Between each coil side and the steel of a servo motor's stator there must be insulation for a 480 V supply, in a winding that is switched off at 130 °C. The core is 176 mm long. Measured from the motor's axis, a slot starts at radius 26 mm, 3.4 mm wide, and widens between straight sides to a round bottom of 2.93 mm radius centred at 35.5 mm; wires enter through a 2 mm mouth on the bore side, and a wedge later closes it from inside the insulation. Beyond each end of the core the wire needs at least 3 mm of surface path to the steel. The part must slide in from the end of the core and take little room from the copper. 72,000 are needed a year.

Polyester film, 0.25 mm thick, insulates the slot and costs little of its area. Its 130 °C limit equals the switch-off temperature, so there is no reserve above that.

The liner is a U that follows the two straight sides and the round bottom, and stays open towards the bore so that the wires can be laid in. Its legs reach to the tooth tips, where the wedge can lap them. It is 0.04 mm smaller than the slot on each side, enough to slide in; resin fills that gap later.

At 183 mm long it stands out 3.5 mm at each end of the core, which covers the 3 mm path with some allowance for placing. The section is constant, so a plain strip about 28 mm wide is cut and folded hot over a mandrel. No shaped cutting tool is needed.

The model, in build123d:

```python
"""Slot liner."""

from math import cos, radians, sin, tan
from build123d import *

ROWS = 4
ROW_L = 44
CORE_L = ROWS * ROW_L
SLOTS = 24
SLOT_HALF = 180 / SLOTS
TOOTH_W = 3.4
SLOT_TOP = 26
SLOT_CENTRE = 35.5
SLOT_R = SLOT_CENTRE * sin(radians(SLOT_HALF)) - TOOTH_W / 2
LINER_T, LINER_CUFF = 0.25, 3.5
SLOT_PLAY = 0.04  # liners and wedges slide in; the resin fills it
LINING = SLOT_PLAY + LINER_T
CUT = Mode.SUBTRACT


def slot_width(y, inset=0):
    """Half the width of a slot between parallel teeth."""
    return y * tan(radians(SLOT_HALF)) - (TOOTH_W / 2 + inset) / cos(radians(SLOT_HALF))


def slot_outline(top, inset=0):
    r = SLOT_R - inset
    x, y = r * cos(radians(SLOT_HALF)), SLOT_CENTRE - r * sin(radians(SLOT_HALF))
    with BuildSketch() as slot:
        with BuildLine():
            Polyline((x, y), (slot_width(top, inset), top), (-slot_width(top, inset), top), (-x, y))
            ThreePointArc((-x, y), (0, SLOT_CENTRE + r), (x, y))
        make_face()
    return slot.sketch


with BuildPart() as liner:
    extrude(slot_outline(SLOT_TOP + SLOT_PLAY, SLOT_PLAY), CORE_L + 2 * LINER_CUFF, dir=(0, 0, 1))
    extrude(slot_outline(SLOT_TOP, LINING), CORE_L + 2 * LINER_CUFF, dir=(0, 0, 1), mode=CUT)

result = liner.part
```
